Each folding propeller blade of a drone swings on a bush, clamped by an M6 screw between the hub and a bar above it. The bush stands in a hub recess 10.05 mm wide and 2 mm deep. From the hub's face upward come a 1 mm washer with a 10.1 mm bore, the 8 mm blade root with a 10.2 mm bore, and another such washer. A rubber ring 2 mm thick lies in a 1.4 mm deep groove in the bar's underside; it must be squeezed by a fifth against the upper washer, to give the blade light friction. The blade pulls sideways with 2.6 kN at full speed, outdoors in dust, and 640 bushes are needed a year.

The length matters most here, because it sets the squeeze. A 2 mm ring squeezed by a fifth needs 1.6 mm, and the groove gives 1.4 mm, so the bar must stand 0.2 mm above the washer. With recess, washers and root the bush is 2 + 1 + 8 + 1 + 0.2 = 12.2 mm long. The screw can then be fully tightened without pinching the blade.

It is 10 mm outside, which runs in the blade with 0.2 mm of play, and 6.1 mm inside for the M6 screw. The blade's pull presses on it with 2,600 / (10 × 8) = 32.5 MPa.

I turn it from 303 stainless bar, which cuts freely and doesn't rust under the blade. Chamfers of 0.3 mm at both ends ease it into the recess.

The model, in OpenSCAD:

```openscad
// Blade bush. It stands on z = 0, the floor of the hub's recess, so the hub's face is at z = 2.
//
// HUB_SEAT, BLADE_Z and BAR_Z are heights from another zero, 66 mm below that face; only their differences count here.

$fn = 96;

HUB_SEAT = 66;
ROOT_H = 8;
WASHER = [20, 1];
PIVOT_D = 10;
PIVOT_BORE = 6.1;
PIVOT_SUNK = 2;
BLADE_PLAY = 0.2;
BLADE_Z = HUB_SEAT + WASHER[1] + ROOT_H / 2;
BAR_Z = BLADE_Z + ROOT_H / 2 + WASHER[1] + BLADE_PLAY;

BLADE_BUSH = [PIVOT_D, PIVOT_BORE, BAR_Z - HUB_SEAT + PIVOT_SUNK];

module ring(outside, bore, height, lead) {
    r = outside / 2;
    b = bore / 2;
    rotate_extrude()
        polygon([[b, 0], [r - lead, 0], [r, lead], [r, height - lead], [r - lead, height], [b, height]]);
}

ring(BLADE_BUSH[0], BLADE_BUSH[1], BLADE_BUSH[2], 0.3);
```
